- Closes the rear of a 70 mm DC motor and carries its rear bearing, brushes and terminals. 6,000 a year.
- Datum: barrel's end face and shaft axis; heights rearward, angles from level, seen from the rear.
- Barrel: 66 H8 register, 4 deep; 2 mm dowel at the bottom, 2.2 inside.
- Two M4 tie screws, level, radius 25, tips at height 3.8; 1,250 N each.
- Bearing 19 × 6 at height 22 to 28, floating; spring and shim need 1 behind it. Radial load 4.5 N.
- Two level brush holders at height 17: body 14, flange 16, seated at radius 20.5; M3 set screws from below at radius 16.3.
- Cover: 65 bore, mouth at 5.4, back's inside at 30.2; two level M3 screws at radius 17.8.
- Terminal plate underside at 27.8; M2.5 screws at radius 22, 30° and 150°.
- Field leads pass at radius 26, 103.5° and −60°, in 3 mm grommet necks. The lower one runs round to 60°, where 0.8 mm cord ties it to the web.
- Commutator risers turn at radius 11.1; field coils end at height 1.5.
- Dusty air, 85 °C.

One piece has to hold bearing, brushes and barrel register in line, so I cast it in A380 and turn the fits. The brush bores are machined too.

A web 3 mm thick runs from the ring in to radius 16 and shields the field coils' ends from the brush gear. It starts at height 2.5, which leaves 1 mm over the coils. Pads beneath it deepen the tie screws' threads. About 5.3 mm engages: 1,250 / (π × 4 × 5.3) = 19 MPa in shear.

A bridge carries the bearing and brushes. It is 21 mm wide at the back and, with draft, 22 mm at the brushes, which leaves 4 mm of metal each side of a 14 mm holder bore. Its sides are open, so leads can be soldered with the terminal plate in place. The openings stop 3 mm above the web, and what remains is a curb between leads and commutator.

The bearing bore's floor is at height 29, giving the spring and shim their 1 mm. Two posts on the web, 6 mm across at the top, and two ledges in the bridge seat the terminal plate.

CAD program (CadQuery, mm):

```python
"""Rear shield."""

from math import cos, radians, sin, tan
import cadquery as cq

STOCK = 0.5  # on the castings' machined faces
DRAFT_OUT, DRAFT_IN, DRAFT_FINE = 2, 3, 1
CAST_R = 0.8
LEAD_IN = 0.5
EDGE = 0.3
SPIGOT_PLAY = 0.07  # H8/f7
M2_5 = 2.5
M3 = 3
M4 = 4
M2_5_CORE = 2.05
FRAME_D = 70
BARREL_Z, BARREL_L = 11.5, 64.5
BARREL_BORE = 64
REGISTER_D = 66
SPIGOT_L, SPIGOT_BORE = 3.5, 62
DOWEL_D = 2
DOWEL_INSET = 2.2
DOWEL_PLAY = 0.1
HUB_D = 24.5
RIB_ROOT_R = 0.6
TIE_R = 25
BEARING_D = 19
BEARING_W = 6
BEARING_SEAT_D = BEARING_D + 0.01
REAR_BEARING_Z = 98
SHIM_T = 0.2
WAVE_GAP = 0.8
COVER_BORE = 65
COVER_T = 0.8
BACK_Z = 107
COVER_PLAY = 0.3
COVER_SCREW_R = 17.8
RING_Z = BARREL_Z + BARREL_L
RING_D, RING_L = 71.5, 5
SHIELD_H = BACK_Z - COVER_T - RING_Z
COVER_SEAT_L = 3.5
LIP_H = RING_L + COVER_SEAT_L
WEB_H, WEB_T = 2.5, 3
PAD_D, PAD_ROOT_D, PAD_T = 10, 15, 4.5
BRIDGE_R, BRIDGE_T, BRIDGE_W, BRIDGE_ROOF = 22, 6, 21, 4.5
POST_D, LEDGE_X, LEDGE_Y = 6, 12.5, 4.2  # the terminal plate's seats
LEAD_HOLE_D, LEAD_HOLE_R, LOWER_LEAD_ANGLE = 3, 26, -60
LEAD_TIE_ANGLE, LEAD_TIE_SPAN, LEAD_TIE_HOLE_D = 60, 4, 1.6
REAR_HUB_H, REAR_HOLE_D = 23, 13
REAR_FLOOR_H = REAR_BEARING_Z + BEARING_W + SHIM_T + WAVE_GAP - RING_Z
BRUSH_Z = 93
BRUSH_H = BRUSH_Z - RING_Z
HOLDER_D = 14
HOLDER_IN_R = 13.5
HOLDER_SEAT_R = 20.5
SPOT_FACE_D = 16.5
SET_SCREW_R = 16.3
STUD_R = 22
STUD_STEP = 27
STUD_ANGLES = [90 + STUD_STEP * (k - 1.5) for k in range(4)]
PLATE_PROUD = 1.5
PLATE_FLOOR = 3.5
PLATE_POCKET_L = 1.2
PLATE_SCREW_ANGLES = (30, 150)
POST_TAP_L, POST_DRILL_L = 6.5, 8
PLATE_T = PLATE_FLOOR + PLATE_POCKET_L
PLATE_Z = BACK_Z + PLATE_PROUD - PLATE_T
POST_H = PLATE_Z - RING_Z


def polar(radius, angle):
    return radius * cos(radians(angle)), radius * sin(radians(angle))


def lean(height, draft):
    return height * tan(radians(draft))


def outline(corners):
    """A face through corners (u, v), or (u, v, radius) where they are rounded."""
    face = cq.Sketch().polygon([corner[:2] for corner in [*corners, corners[0]]])
    for u, v, radius in (corner for corner in corners if len(corner) == 3):
        face = face.reset().vertices(cq.selectors.NearestToPointSelector((u, v, 0))).fillet(radius)
    return face.reset()


def turned(corners, plane="XZ"):
    """A round piece with the section (r, z)."""
    return cq.Workplane(plane).placeSketch(outline(corners)).revolve(360, (0, 0, 0), (0, 1, 0))


def dowel_notch(shoulder, way):
    """The cast notch in the underside of a shield's spigot, with a lead-in."""
    half, root, end = (DOWEL_D + DOWEL_PLAY) / 2, DOWEL_INSET - DOWEL_D / 2 - EDGE, SPIGOT_L + 2 * STOCK
    flank = [(half, root), (half + lean(SPIGOT_L - LEAD_IN - root, DRAFT_FINE), SPIGOT_L - LEAD_IN), (half + end - SPIGOT_L, end)]
    corners = [(x, shoulder + way * z) for x, z in flank + [(-x, z) for x, z in flank[::-1]]]
    return cq.Workplane("XZ").workplane(offset=REGISTER_D / 2 - 1).polyline(corners).close().extrude(SPIGOT_L, both=True)


def spigot_profile(shoulder, way):
    """A shield's turned spigot, from its end to the rim of its shoulder."""
    spigot, end = (REGISTER_D - SPIGOT_PLAY) / 2, shoulder + way * SPIGOT_L
    return [(SPIGOT_BORE / 2 - 1, end), (spigot - LEAD_IN, end), (spigot, end - way * LEAD_IN), (spigot, shoulder), (RING_D / 2 + 1, shoulder)]


def turned_off(profile, z):
    """All that lies between a turned profile and the plane at z."""
    return turned([*profile, (profile[-1][0], z), (profile[0][0], z)])


def rear_room():
    """The hollow under the rear shield's web and bridge, from the spigot's end to the back."""
    top, roof, end = SHIELD_H + STOCK, SHIELD_H - BRIDGE_ROOF, -SPIGOT_L - STOCK
    bore, leg, seat, floor = SPIGOT_BORE / 2, BRIDGE_R - BRIDGE_T, BEARING_D / 2 - STOCK, REAR_FLOOR_H - STOCK
    hub = HUB_D / 2 - LEAD_IN
    return [(bore, end), (bore - lean(WEB_H - end, DRAFT_IN), WEB_H, CAST_R), (leg, WEB_H), (leg - lean(roof - WEB_H, DRAFT_OUT), roof, CAST_R),
            (hub + lean(roof - REAR_HUB_H, DRAFT_IN), roof, LEAD_IN), (hub, REAR_HUB_H), (seat, REAR_HUB_H), (seat - lean(floor - REAR_HUB_H, DRAFT_IN), floor, CAST_R),
            (REAR_HOLE_D / 2 + lean(top - floor, DRAFT_IN), floor), (REAR_HOLE_D / 2, top)]


def bridge_window():
    """The opening on each side of the bridge. It stops at the lip, and leaves a curb between the leads and the commutator."""
    top = SHIELD_H + 2 * STOCK
    slope = lean(top - LIP_H, DRAFT_OUT)
    half = BRIDGE_W / 2
    bridge = (
        cq.Workplane("YZ")
        .polyline([(-half - slope, LIP_H), (half + slope, LIP_H), (half, top), (-half, top)])
        .close()
        .extrude(FRAME_D, both=True)
    )
    return turned([(HUB_D / 2 + slope, LIP_H), (FRAME_D / 2, LIP_H), (FRAME_D / 2, top), (HUB_D / 2, top)]).cut(bridge)


def tie_pads():
    """The thickening under the web that carries the tie screws' threads."""
    pad = cq.Workplane(obj=cq.Solid.makeCone(PAD_D / 2, PAD_ROOT_D / 2, PAD_T, cq.Vector(TIE_R, 0, WEB_H - PAD_T)))
    return (
        pad.union(pad.rotate((0, 0, 0), (0, 0, 1), 180))
        .intersect(cq.Workplane("XY").circle(BARREL_BORE / 2).extrude(SHIELD_H / 2, both=True))
    )


def at_pad_root(edge):
    """Whether an edge lies where a tie pad meets the web or the spigot's bore."""
    center = edge.Center()
    return abs(center.x) > TIE_R - PAD_ROOT_D / 2 and abs(center.y) < PAD_ROOT_D / 2 and WEB_H - PAD_T + 1 < center.z < WEB_H + 0.01


def plate_screws():
    return [polar(STUD_R, angle) for angle in PLATE_SCREW_ANGLES]


def rear_casting():
    """The rear shield as it leaves the die: a ring with a closed web, and a bridge along X that carries brushes, bearing and terminal plate."""
    top, web = SHIELD_H + STOCK, WEB_H + WEB_T
    rim, seat, spigot, inside = RING_D / 2 + STOCK, COVER_BORE / 2 + STOCK, REGISTER_D / 2 + STOCK, SPIGOT_BORE / 2 - LEAD_IN
    casting = turned([
        *rear_room(), (BRIDGE_R - lean(top - web, DRAFT_OUT), top), (BRIDGE_R, web, LEAD_IN),
        (inside - lean(LIP_H - web, DRAFT_IN), web, LEAD_IN), (inside, LIP_H), (seat - lean(COVER_SEAT_L, DRAFT_OUT), LIP_H), (seat, RING_L + STOCK, CAST_R),
        (rim - lean(RING_L + 2 * STOCK, DRAFT_OUT), RING_L + STOCK), (rim, -STOCK), (spigot, -STOCK, CAST_R),
        (spigot - lean(SPIGOT_L, DRAFT_OUT), -SPIGOT_L - STOCK)], "YZ")
    casting = casting.cut(bridge_window()).union(tie_pads())
    casting = casting.edges().filter(at_pad_root).fillet(RIB_ROOT_R)
    # A ledge and a post under each end of the terminal plate
    seats = (
        cq.Sketch()
        .push([(side * (LEDGE_X + BRIDGE_W / 2), LEDGE_Y + BRIDGE_W / 2) for side in (1, -1)])
        .rect(BRIDGE_W, BRIDGE_W)
        .reset()
        .vertices()
        .fillet(POST_D / 2)
        .reset()
    )
    ledges = cq.Workplane("XY", origin=(0, 0, POST_H)).placeSketch(seats).extrude(PLATE_T, taper=-DRAFT_IN)
    posts = (
        cq.Workplane("XY", origin=(0, 0, web))
        .pushPoints(plate_screws())
        .circle(POST_D / 2 + lean(POST_H - web, DRAFT_OUT))
        .extrude(POST_H - web, taper=DRAFT_OUT)
    )
    return casting.cut(ledges).union(posts).cut(dowel_notch(0, -1))


def ring_profile():
    """The cover's seat and the ring, from the seat's end toward the barrel."""
    seat, rim = (COVER_BORE - COVER_PLAY) / 2, RING_D / 2
    return [(seat - LEAD_IN, LIP_H), (seat, LIP_H - LEAD_IN), (seat, RING_L), (rim - LEAD_IN, RING_L), (rim, RING_L - LEAD_IN), (rim, LEAD_IN)]


def lead_holes():
    """Where the field's leads pass the web: the upper coil's in line with its lug."""
    return [polar(LEAD_HOLE_R, angle) for angle in (STUD_ANGLES[2], LOWER_LEAD_ANGLE)]


def lead_tie_holes():
    return [polar(LEAD_HOLE_R + side * LEAD_TIE_SPAN / 2, LEAD_TIE_ANGLE) for side in (1, -1)]


def from_below(z):
    """A workplane at z that faces the barrel."""
    return cq.Workplane(cq.Plane(origin=(0, 0, z), xDir=(1, 0, 0), normal=(0, 0, -1)))


rim = RING_D / 2
shield = (
    rear_casting()
    .cut(cq.Workplane("XY", origin=(0, 0, SHIELD_H)).circle(RING_D).extrude(4 * STOCK))
    .cut(turned_off(spigot_profile(0, -1), -2 * SPIGOT_L))
    .cut(turned_off([*ring_profile(), (rim - LEAD_IN, 0), (rim + 1, 0)], SHIELD_H))
)
shield = (
    shield.copyWorkplane(from_below(REAR_HUB_H))
    .pushPoints([(0, 0)])
    .cskHole(BEARING_SEAT_D, BEARING_SEAT_D + 2 * LEAD_IN, 90, REAR_FLOOR_H - REAR_HUB_H)
)
shield = (
    shield.copyWorkplane(from_below(WEB_H - PAD_T))
    .pushPoints([(TIE_R, 0), (-TIE_R, 0)])
    .cskHole(M4, M4 + 2 * LEAD_IN, 90, PAD_T + WEB_T + 1)
)
shield = (
    shield.copyWorkplane(cq.Workplane("XY", origin=(0, 0, WEB_H + WEB_T)))
    .pushPoints(lead_holes())
    .cskHole(LEAD_HOLE_D, LEAD_HOLE_D + 2 * EDGE, 90, WEB_T + 1)
    .pushPoints(lead_tie_holes())
    .hole(LEAD_TIE_HOLE_D, WEB_T + 1)
)
shield = (
    shield.copyWorkplane(cq.Workplane("XY", origin=(0, 0, POST_H)))
    .pushPoints(plate_screws())
    .hole(M2_5, POST_TAP_L)
    .pushPoints(plate_screws())
    .hole(M2_5_CORE, POST_DRILL_L)
)
for side in (1, -1):  # holder bores, set screws and cover screws
    shield = (
        shield.copyWorkplane(cq.Workplane(cq.Plane(origin=(side * BRIDGE_R, 0, BRUSH_H), xDir=(0, 1, 0), normal=(side, 0, 0))))
        .pushPoints([(0, 0)])
        .cboreHole(HOLDER_D, SPOT_FACE_D, BRIDGE_R - HOLDER_SEAT_R, BRIDGE_R - HOLDER_IN_R + LEAD_IN)
    )
    shield = shield.cut(cq.Workplane("XZ", origin=(side * SET_SCREW_R, 0, BRUSH_H)).circle(M3 / 2).extrude(BRIDGE_W))
    shield = (
        shield.copyWorkplane(cq.Workplane("XY", origin=(0, 0, SHIELD_H)))
        .pushPoints([(side * COVER_SCREW_R, 0)])
        .hole(M3, SHIELD_H - BRUSH_H)
    )

result = shield
```
